- Frame and track of a belt-driven carriage that carries a 5 kg desktop arm along a bench. The rail lies on the bench; some users bolt it down.
- Datum: x from the motor end, y from the centre line, z from the bench.
- Four V wheels, 24.1 mm across with 45 degree flanks, run on upright axles at y = ±50, z = 30. Each presses down with up to about 30 N.
- Belt drive between the wheels: motor axis at x = 23.5. The idler's bracket is 39.4 wide, ends at x = 1,195, stands at z = 20 and slides 5 outward.
- End caps: pockets 80.5 wide and 40 high.
- M5 and M3 slot nuts for a 20 mm slot system hold everything.
- Locating pegs, 8.5 long, 5.6 in diameter for the first 5.5 and 3.6 at the tip: at y = -10 on the channel's floor, x = 90.8, 337, 887 and 1,095.2; on the side at y = 40, z = 10, x = 605.
- 200 a year, indoors.

Wheels outside, belt inside and nuts everywhere describe a C-shaped V-slot extrusion, 80 x 40 mm with a 40 mm channel, in 6063-T6. The slots' 9 mm mouths have 45 degree lips, so the upper side grooves are the wheels' track and no separate guide is needed. Lying on the bench, the section doesn't have to span anything.

The idler bracket ends at 1,195 mm and needs 5 mm of take-up, which gives 1,200 mm of length.

The work is a square saw cut at each end and five drilled holes, 4 mm wide and 10 mm deep. That leaves the pegs 0.4 mm of play and 1.5 mm below their tips. The holes lie in the slots' bottoms, so the pegs also key in the slots. Four slots along the underside take roll-in nuts for bolting down. Clear anodising finishes it.

The model, in CadQuery:

```python
"""Rail. Its four bottom slots take roll-in nuts, for a user who bolts it to a bench."""

import math
import cadquery as cq

RAIL_L, RAIL_W, RAIL_H, RAIL_R = 1200, 80, 40, 1.5
CELL = 20
CHANNEL_W, FLOOR_Z = RAIL_W - 2 * CELL, CELL
LOW_SLOT_Z, HIGH_SLOT_Z = CELL / 2, RAIL_H - CELL / 2
FLOOR_SLOT_Y, TOP_SLOT_Y = CELL / 2, (RAIL_W - CELL) / 2
SLOT_MOUTH, SLOT_THROAT, SLOT_ROOM, SLOT_DEPTH = 9, 6.2, 11, 6.3
RAIL_WALL, RAIL_WEB, CORE_HOLE = 1.6, 1.5, 4.2
PEG_HOLE = 4
STOP_X = (128, 1116)
OVERTRAVEL = 8
WHEEL_RIB = 1
WHEEL_BEARING = (5, 8.5, 16, 5)  # 625: bore, inner ring, outside, width
WHEEL_STACK = 2 * WHEEL_BEARING[3] + WHEEL_RIB
SHIM_T = 1
SPACER_L = 6
SPACER_Z = HIGH_SLOT_Z + WHEEL_STACK / 2 + SHIM_T
PLATE_Z = SPACER_Z + SPACER_L
ANCHOR_T = 6
CAM_X = -22
CAM_Z = 31.5
CAM_FLAT = 14
CAM_RAMP = 14
CAM_SLOPE = (PLATE_Z - ANCHOR_T - CAM_Z) / CAM_RAMP
GUIDE_X = (350, 900)
GUIDE_PEG = -13
BOARD_T = 1.6
HOLDER_T = 2.2
HOLDER_PEG = -14
BOARD_Z = FLOOR_Z + HOLDER_T
BOARD_TOP = BOARD_Z + BOARD_T
SWITCH_AT = (-7, -5)
LEVER_AT = (-5.5, 6.9)
LEVER_L = 13
LEVER_TRIP = 8.3
CAM_TRIP = CAM_FLAT / 2 + (BOARD_TOP + LEVER_TRIP - CAM_Z) / CAM_SLOPE  # from the cam's middle to a lever's tip as it trips
SWITCH_WAYS = (1, -1)  # the end switches' levers point along +x at the motor's end and along -x at the far one
SWITCH_X = [round(stop + CAM_X + way * (OVERTRAVEL - CAM_TRIP - LEVER_AT[0] - LEVER_L) - SWITCH_AT[0], 1) for stop, way in zip(STOP_X, SWITCH_WAYS)]
FOOT_PEG_X = 605
FLOOR_PEGS = [x + GUIDE_PEG for x in GUIDE_X] + [x + HOLDER_PEG for x in SWITCH_X]


def rail_section():
    """Six 20 mm cells in a C: fourteen V-slots, six core holes and five hollows."""
    lip, slant, core = (SLOT_MOUTH - SLOT_THROAT) / 2, RAIL_WEB / math.sqrt(2), CELL / 2 - SLOT_DEPTH
    half = [(SLOT_MOUTH / 2 + 1, 1), (SLOT_THROAT / 2, -lip), (SLOT_THROAT / 2, -RAIL_WALL), (SLOT_ROOM / 2, -RAIL_WALL),
            (SLOT_ROOM / 2, SLOT_ROOM / 2 + slant - CELL / 2), (core - slant, -SLOT_DEPTH)]
    slot = [*reversed(half), *((-u, v) for u, v in half), half[-1]]
    neck, skin = CELL / 2 - SLOT_ROOM / 2 - RAIL_WALL, CELL / 2 - RAIL_WALL
    quarter = [(SLOT_DEPTH, core - slant), (neck, CELL / 2 - neck - slant), (neck, skin)]
    cornered = [(SLOT_DEPTH, core - slant), (RAIL_WALL - slant, skin)]  # beside the web that runs to the channel's corner

    def hollow(right, left):
        return [*right, *((-u, v) for u, v in reversed(left)), *((-u, -v) for u, v in quarter),
                *((u, -v) for u, v in reversed(quarter)), right[0]]

    def place(y, z, angle):
        return cq.Location((y, z, 0), (0, 0, angle))

    faces = [((y, 0), 180) for y in (FLOOR_SLOT_Y, TOP_SLOT_Y)] + [((RAIL_W / 2, z), -90) for z in (LOW_SLOT_Z, HIGH_SLOT_Z)]
    faces += [((TOP_SLOT_Y, RAIL_H), 0), ((CHANNEL_W / 2, HIGH_SLOT_Z), 90), ((FLOOR_SLOT_Y, FLOOR_Z), 0)]
    section = (
        cq.Sketch()
        .push([(0, RAIL_H / 2)])
        .rect(RAIL_W, RAIL_H)
        .push([(0, (RAIL_H + FLOOR_Z) / 2)])
        .rect(CHANNEL_W, RAIL_H - FLOOR_Z, mode="s")
        .reset()
        .vertices("<Y or >Y")
        .fillet(RAIL_R)
        .reset()
    )
    for side in (-1, 1):
        section = (
            section
            .push([place(side * y, z, side * angle) for (y, z), angle in faces])
            .polygon(slot, mode="s")
            .push([(side * FLOOR_SLOT_Y, LOW_SLOT_Z), (side * TOP_SLOT_Y, LOW_SLOT_Z), (side * TOP_SLOT_Y, HIGH_SLOT_Z)])
            .circle(CORE_HOLE / 2, mode="s")
            .push([(side * CELL, LOW_SLOT_Z)])
            .polygon(hollow(*(cornered, quarter)[::side]), mode="s")
            .push([place(side * TOP_SLOT_Y, CELL, side * 90)])
            .polygon(hollow(*(quarter, cornered)[::side]), mode="s")
        )
    return section.push([(0, LOW_SLOT_Z)]).polygon(hollow(quarter, quarter), mode="s").reset()


rail = cq.Workplane("YZ").placeSketch(rail_section()).extrude(RAIL_L)
floor_holes = (
    cq.Workplane("XY", origin=(0, 0, FLOOR_Z))
    .pushPoints([(x, -FLOOR_SLOT_Y) for x in FLOOR_PEGS])
    .circle(PEG_HOLE / 2)
    .extrude(-CELL / 2)
)
foot_hole = cq.Workplane("XZ", origin=(FOOT_PEG_X, RAIL_W / 2, LOW_SLOT_Z)).circle(PEG_HOLE / 2).extrude(CELL / 2)

result = rail.cut(floor_holes).cut(foot_hole)
```
